A small laser sensor looks straight down the gap between a docked trolley and a lift, and stops the lift if it doesn't see the floor. It needs a holder on the frame's top tube.

Measure x outward from the tube's edge on the gap side, and z up from its top face. The sensor's M4 screw is horizontal, parallel to the tube, at x = 45, z = 46; the 20 × 20 body sits against a vertical face. The tube is 60 wide and has two M5 threads in its top at x = −25 and −47, in line across it, 14 mm from that vertical face on the sensor's side. The trolley comes in below the tube's top. The sensor weighs 20 g, but expect knocks of 20 N. It must keep its aim. 60 a year.

Aim matters more than strength here, so I want one stiff piece with no joint between foot and sensor.

It is cut from 4 mm S235 and folded once. A foot 40 × 28 lies on the tube with two 5.5 mm holes, and a 40 mm wide upright rises from it. From the upright's top a 12 mm wide arm reaches out over the gap. Near its end is an M4 hole tapped through the sheet, more than five turns, so the sensor needs no nut.

The sensor hangs 63 mm from the upright. A 20 N knock across the thin way gives 1.26 N m on 12 × 4² / 6 = 32 mm³, about 39 MPa, so the arm springs back. Laser and brake suit 60 pieces; black powder coat protects the steel.

The model, in CadQuery:

```python
"""Sensor stalk."""

import cadquery as cq

CLEAR = {3: 3.4, 4: 4.5, 5: 5.5, 6: 6.6, 8: 9, 10: 11}
FRAME_Z1 = 1595
GAP_EYE = cq.Vector(-335, 75, 1641)  # the sensor's place in the machine; it looks down between trolley and lift to the floor
STALK_X, STALK, STALK_FOOT, STALK_BOLTS = (-347, -232), (12, 4), (40, 28), ((-265, -243), 18)


def mid(span):
    return (span[0] + span[1]) / 2


def bent(plane, height, foot, t, r):
    """The section of a bent sheet, an upright with a foot; r is the inside radius."""
    return (
        plane.moveTo(0, height)
        .lineTo(0, r + t)
        .tangentArcPoint((r + t, 0), relative=False)
        .lineTo(foot, 0)
        .lineTo(foot, t)
        .lineTo(r + t, t)
        .tangentArcPoint((t, r + t), relative=False)
        .lineTo(t, height)
        .close()
    )


def make_sensor_stalk():
    """Stands on the top tube, whose top is z = 0, and reaches over the gap. The tube's edge on the gap side is x = -290, and outward is -x; the sensor sits against y = 4."""
    (tip, root), (width, t), (length, foot), eye = STALK_X, STALK, STALK_FOOT, GAP_EYE.z - FRAME_Z1
    bracket = bent(cq.Workplane("YZ", origin=(root - length, 0, 0)), eye, foot, t, t).extrude(length)
    arm = (
        cq.Workplane("XZ", origin=(mid(STALK_X), 0, eye))
        .rect(root - tip, width)
        .extrude(-t)
        .edges("|Y")
        .fillet(2)
    )
    return (
        bracket.union(arm)
        .copyWorkplane(cq.Workplane("XY", origin=(0, 0, t)))
        .pushPoints([(x, STALK_BOLTS[1]) for x in STALK_BOLTS[0]])
        .hole(CLEAR[5], t)
        .copyWorkplane(cq.Workplane("XZ"))
        .pushPoints([(GAP_EYE.x, eye)])
        .hole(4, t)
    )


result = make_sensor_stalk()
```
